Each front wheel of a 0.85 kg wooden toy car turns in two upright plates. This part holds their upper ends and passes the wheel's load to two plates that cross the car. With x outward from the car's midplane and y forward from the wheel's axis, the crossing plates are 3 mm thick and face each other at y = -36 and y = 19; each has a slot 3 mm high from x = 30 to 45. The uprights are 3 mm thick and 32 mm wide, with inner faces at x = 36.5 and 63.5, and each has a tab 16 mm wide and 3 mm high, centred on y = 0. The wheel's rings begin at x = 72 and the tips of its keys at x = 70, and in a turn the outer upright pushes up with 2.5 N. The car stays indoors, and 2,000 of these parts are needed a year.

All the joints lie in one plane, so a flat plate does the job: 3 mm plywood, laser-cut, as thick as the slots are high.

- The body fills the 55 mm between the crossing plates. A 15 mm tab at each end enters their slots, so the plate is trapped once both stand.
- A nose, 36 mm wide, reaches out to x = 69. It covers the 32 mm upright with 2 mm to spare at each side and stays 3 mm short of the wheel's rings and 1 mm short of its keys.
- Two slots take the uprights' tabs. They are 0.08 mm shorter than the tabs and grip them without glue.
- The nose is a cantilever from x = 50. The upright's 2.5 N, 15 mm further out, gives 37 N mm. On a section 36 x 3 mm (54 mm³) that is 0.7 MPa, so no rib is needed.
- The inner edge lies at x = 27, which leaves 9.5 mm of wood beside the inner slot.

The part in FreeCAD (millimetres):

```python
"""Front pod top. Its x = 0 lies 36.5 mm out from the car's midplane and its y = 0 at the wheel's axis; z is up from its underside."""

import math
import FreeCAD as App
import Part
from FreeCAD import Vector

T = 3  # sheets sanded to +-0.1; slots are cut to the thickness measured on each batch
GRIP = 0.08  # a mortise is this much shorter than its tab
LEAD_IN = 0.6
BODY_X = 53
INNER_X = BODY_X - T
WHEELBASE = 200
BEARING_X, CHEEK_X = 63.5, 36.5  # inner faces
FRONT_CROSS_Y = (161, 219)
POD_TAB = (30, 45)
POD_X = 69
POD_NOSE = 18
FRONT_POD_X = 27
BEARING_TAB = (-8, 8)


def panel(us, vs, radius=0):
    box = Part.makeBox(us[1] - us[0], vs[1] - vs[0], T, Vector(us[0], vs[0], 0))
    if radius:
        uprights = [e for e in box.Edges if e.BoundBox.ZLength > T / 2]
        box = box.makeFillet(radius, uprights)
    return box


def layer(start, thick=T):
    return (start, start + thick)


def tight(span):
    return (span[0] + GRIP / 2, span[1] - GRIP / 2)


def mortise(us, vs):
    """A slot as wide as the sheet, whose two ends grip its tab."""
    return panel(us, tight(vs))


def tab_corners(span, root, length):
    tip, lead = root + length, math.copysign(LEAD_IN, length)
    return [(span[0], root), (span[0], tip - lead), (span[0] + LEAD_IN, tip), (span[1] - LEAD_IN, tip), (span[1], tip - lead), (span[1], root)]


def tab(us, v, length):
    """A tab that points up, or down if its length is negative."""
    points = [Vector(x, y, 0) for x, y in tab_corners(us, v, length)]
    return Part.Face(Part.makePolygon(points + points[:1])).extrude(Vector(0, 0, T))


cross_ys = [y - WHEELBASE for y in FRONT_CROSS_Y]
inner_x = FRONT_POD_X

back, front = cross_ys[0] + T, cross_ys[1]
plate = panel((inner_x, INNER_X), (back, front))
plate = plate.multiFuse([
    panel((INNER_X - T, POD_X), (max(back, -POD_NOSE), min(front, POD_NOSE)), 2),
    tab(POD_TAB, back, -T),
    tab(POD_TAB, front, T),
]).removeSplitter()
plate = plate.cut(mortise(layer(BEARING_X), BEARING_TAB))
plate = plate.cut(mortise(layer(CHEEK_X), BEARING_TAB))

result = plate.translated(Vector(-CHEEK_X, 0, 0))
Part.show(result)
```
